This is the sideways beam of a small two-legged walking robot. Both hips hang on it, and it hangs on a clamp in its middle.

Positions are from the beam's middle:
- The centre clamp has a 12 mm round bore and grips from 23 mm on one side to 23 mm on the other.
- Each hip carrier grips with two 12 mm bores, 18 mm wide, centred at 59 and 117 mm. The carriers slide on from the ends.
- On the right, a cable tie 4.8 mm wide sits at 174 mm.
- Load at the centre clamp's edge: 5.4 N m of bending together with 4.5 N m of twist, reversing over 900,000 strides.
- The whole robot must stay light. Dry lab.
- One is needed a year.

The bores fix the outside at 12 mm, so wall, alloy and length are left. A drawn 6061-T6 tube with a 0.8 mm wall has a section modulus of 74 mm³. Bending of 5.4 N m gives 73 MPa, and 4.5 N m of twist gives 30 MPa of shear. Combined that is about 90 MPa, under the alloy's long-life limit of about 97, and 900,000 strides is a short life by that measure. The tube weighs 28 g; a solid rod would weigh 111 g.

It is 365 mm long. That leaves 6 mm of tube beyond the cable tie, and the other end is the same, so it can go in either way round. It is sawn and faced, with 0.2 mm chamfers so that it slides into the bores without scraping them. No holes are needed, because every neighbour clamps.

The part in build123d (millimetres):

```python
"""Cross tube. It lies along z with one end on z = 0, so the beam's middle is at z = 182.5."""

from build123d import *

TUBE_D, TUBE_WALL, TUBE_EDGE = 12, 0.8, 0.2
CROSS_TUBE = 365
UP = (Align.CENTER, Align.CENTER, Align.MIN)


def barrel(d, z0, z1, mode=Mode.ADD):
    with Locations((0, 0, min(z0, z1))):
        Cylinder(d / 2, abs(z1 - z0), align=UP, mode=mode)


def sleeve(outside, bore, length, edge=0):
    with BuildPart() as part:
        barrel(outside, 0, length)
        barrel(bore, 0, length, Mode.SUBTRACT)
        if edge:
            chamfer(part.edges().filter_by(GeomType.CIRCLE), edge)
    return part.part


length = CROSS_TUBE
wall = TUBE_WALL

result = sleeve(TUBE_D, TUBE_D - 2 * wall, length, TUBE_EDGE)
```
